A control cabinet needs a seat for its door's seal. The doorway is 537 mm wide between the end wall's outer face (x = 0) and a partition, and 742 mm high between floor (z = 0) and roof. The end wall has a 30 mm flange directly behind the seat. A foam strip 10 x 6 mm runs round the edge and is pressed to 4 mm, with its seat 19 mm behind the door's outer face. The door's lock sits at x = 490, z = 400 mm, with a 29 mm nut; its cam reaches 40 mm and turns 21 mm behind that face. The loaded control panel, x = 30 to 505 and z = 30 to 712 mm, goes in through the doorway. Forty cabinets a year, indoors.

The seat lies at 19 mm and the cam turns at 21 mm, so a flat 2 mm sheet fits between them: foam on its front, cam on its back. I laser-cut it in one piece from S235, weld it to floor, roof and walls, and coat it with the cabinet. One piece leaves no joints under the foam.

The borders are as narrow as their work allows. On the hinge side 30 mm covers the end wall's flange. Top and bottom are 20 mm. The lock side is 16 mm: the 10 mm foam fits on it, the lock's nut clears its edge by about 16 mm, and the cam still grips 9 mm behind it.

That leaves an opening of 491 x 702 mm. The panel is 475 x 682 mm, so it goes through with 16 mm to spare in width, all of it on the lock side. The opening's corners are rounded to 5 mm.

The part in build123d (millimetres):

```python
"""Door frame. Carries the gasket; the lock's cam turns behind it.

Here the end wall's outer face lies at x = -780, not at x = 0. The floor is z = 0; the gasket's seat is y = 0 and the sheet's back y = 2.
"""

from build123d import *

BELT_LEVEL = 1290
CABINET_LEVEL = 384
FRAME_LOW = -160
BED_UNDERSIDE = BELT_LEVEL + FRAME_LOW
CABINET_X, SEAM_X, DECK_T, PANEL_T = -780, -243, 4, 2
CABINET_H = BED_UNDERSIDE - DECK_T - CABINET_LEVEL
JAMBS = (30, 16, 20)


def field(us, vs, radius=0, mode=Mode.ADD):
    """A rectangle between two pairs of limits in the sketch at hand."""
    with Locations((sum(us) / 2, sum(vs) / 2)):
        if radius:
            RectangleRounded(abs(us[1] - us[0]), abs(vs[1] - vs[0]), radius, mode=mode)
        else:
            Rectangle(abs(us[1] - us[0]), abs(vs[1] - vs[0]), mode=mode)


hinge_side, lock_side, rail = JAMBS
with BuildPart() as frame:
    with BuildSketch(Plane.XZ):
        field((CABINET_X, SEAM_X), (0, CABINET_H))
        field((CABINET_X + hinge_side, SEAM_X - lock_side), (rail, CABINET_H - rail), 5, Mode.SUBTRACT)
    extrude(amount=-PANEL_T)

result = frame.part
```
